Round workpieces, 40 mm across and 0.1 kg, are drawn by a fork from a belt onto a flat deck, and may arrive a few millimetres off line. One of these parts stands on each side of the path and brings them to the middle within 1 mm.

Lengths count from the belt's guide rail, where the path begins. The deck is 8 mm thick and has 3.4 mm holes 25.5 mm to each side of the path's middle, at 27 and 57 mm. The workpiece comes to rest with its axis at 59 mm. The fork passes 6.5 mm above the deck, and a cylinder's end stands 31 mm from the middle on one side. On the other side a sensor's post, 12 mm across, stands at 18 mm, its near face 30.5 mm from the middle. A roller for the workpiece, 16 mm across, has its axis at 80 mm, 18 mm from the middle on the cylinder's side, and reaches 5.5 mm above the deck. The station needs a left and a right one, 200 pieces a year in all.

A flat strip does this job. It is cut by laser from 5 mm 5052 sheet, stays 1.5 mm under the fork, and is anodised, because workpieces rub along it.

It is 9 mm wide with its back 30 mm from the middle, so the inner faces are 42 mm apart: 1 mm of play at each side of the workpiece. At the entrance the strip narrows to 3 mm. The mouth is then 54 mm wide and closes smoothly over the first 23 mm. At 77 mm the strip ends, past the workpiece's axis, with a 7 mm bevel. A square end would run into the roller; the bevel clears it by 1.2 mm.

Two M3 threads go right through, and the screws come up through the deck, so no head stands in the fork's way. The threads lie on the strip's centre line and the section is the same from above and below. The same piece turned over serves the other side.

The part in CadQuery (millimetres):

```python
"""Guide."""

import cadquery as cq

GUIDE_T = 5
GUIDE_W = 9
GUIDE_L = 77
GUIDE_END = 7
GUIDE_SCREWS = (27, 57)


def make_guide():
    """Its straight back lies on x = 0; the other one is the same, turned over."""
    corners = [
        (0, 0),
        (3, 0),
        (GUIDE_W, 20),
        (GUIDE_W, GUIDE_L - GUIDE_END),
        (GUIDE_W - GUIDE_END, GUIDE_L),
        (0, GUIDE_L),
    ]
    p = cq.Workplane("XY").polyline(corners).close().extrude(GUIDE_T / 2, both=True)
    for x, y, radius in ((0, 0, 0.5), (3, 0, 1), (GUIDE_W, 20, 20), (0, GUIDE_L, 1)):
        p = p.edges("|Z").edges(cq.selectors.NearestToPointSelector((x, y, 0))).fillet(radius)
    return (
        p.faces(">Z")
        .workplane(origin=(0, 0, 0))
        .pushPoints([(GUIDE_W / 2, y) for y in GUIDE_SCREWS])
        .hole(3)
    )


result = make_guide()
```
